This part carries a coil of fine glass tube in an oven at up to 370 °C. Take heights from the lower arms' centre line and radii from the coil's axis. At six stations 60° apart we need two parallel radial arms, 1.0 mm round and 26.5 mm apart. A spring hooks over both arms at 86.5 mm radius and pulls them together with 1 N; a retaining wire grips them at 88.1 mm.

The coil fills radii 85.5 to 87.9 mm and heights 2.1 to 20.1 mm, and is wound in from the inside. At each station the part should meet a knock before the glass does. Its ends are joined by a sleeve 60 mm long with a 1.1 mm bore, which needs a straight run. It must fit a 220 mm circle, weigh little and survive a 2 N pinch across it. We build 20,000 a year.

One continuous 1.0 mm wire gives all twelve arms with a single joint, where rings and posts would need a weld at every meeting. Spring-hard 301 stainless stands the oven; the 2 N pinch, estimated at 530 MPa, about half its yield, needs testing.

At each station the wire runs out along one arm, up or down a post at 96 mm radius, and back along the other, so the mouth faces inward. The post's outer face is 8.6 mm beyond the coil. The spring's 1 N acts 9.5 mm from the post: 9.5 N mm on a 0.098 mm³ section is 97 MPa.

Straight spans link the stations, alternately low and high. The span with the joint is set in to 77 mm radius and has nearly 75 mm of straight for the 60 mm sleeve. The wire's ends stop 0.4 mm apart.

All 24 bends have a 2.0 mm centre-line radius, so a CNC bender makes them round one pin.

The model, in build123d:

```python
"""Frame."""

from math import cos, radians, sin
from build123d import *

WIRE = 1.0
FRAME_BEND = 2.0
BRACKETS = 6
SECTOR = 360 / BRACKETS
FRONT = -98                 # bearing of the front bracket
CORNER_R = 85.5             # where the spans meet the arms
INSET_R = 77                # the same, for the span that carries the sleeve
BRACKET_R = 96
HEIGHT = 26.5               # from arm to arm
END_GAP = 0.4               # between the wire's ends in the sleeve
BEARINGS = [FRONT + SECTOR * k for k in range(BRACKETS)]


def polar(radius, angle, z=0):
    return Vector(radius * cos(radians(angle)), radius * sin(radians(angle)), z)


INSET_WAY = polar(1, FRONT - SECTOR / 2 + 90)
JOINT = (polar(INSET_R, FRONT, HEIGHT) + polar(INSET_R, FRONT - SECTOR, HEIGHT)) / 2


def frame_corners():
    """From the joint round the six brackets, down one and up the next, back to the joint."""
    corners = []
    for k, bearing in enumerate(BEARINGS):
        z_in, z_out = (0, HEIGHT) if k % 2 else (HEIGHT, 0)
        corners += [polar(INSET_R if k == 0 else CORNER_R, bearing, z_in),
                    polar(BRACKET_R, bearing, z_in),
                    polar(BRACKET_R, bearing, z_out),
                    polar(INSET_R if k == BRACKETS - 1 else CORNER_R, bearing, z_out)]
    return [JOINT + INSET_WAY * END_GAP / 2, *corners, JOINT - INSET_WAY * END_GAP / 2]


corners = frame_corners()
with BuildPart() as frame:
    with BuildLine():
        FilletPolyline(corners, radius=FRAME_BEND)
    with BuildSketch(Plane(corners[0], z_dir=INSET_WAY)):
        Circle(WIRE / 2)
    sweep()

result = frame.part
```
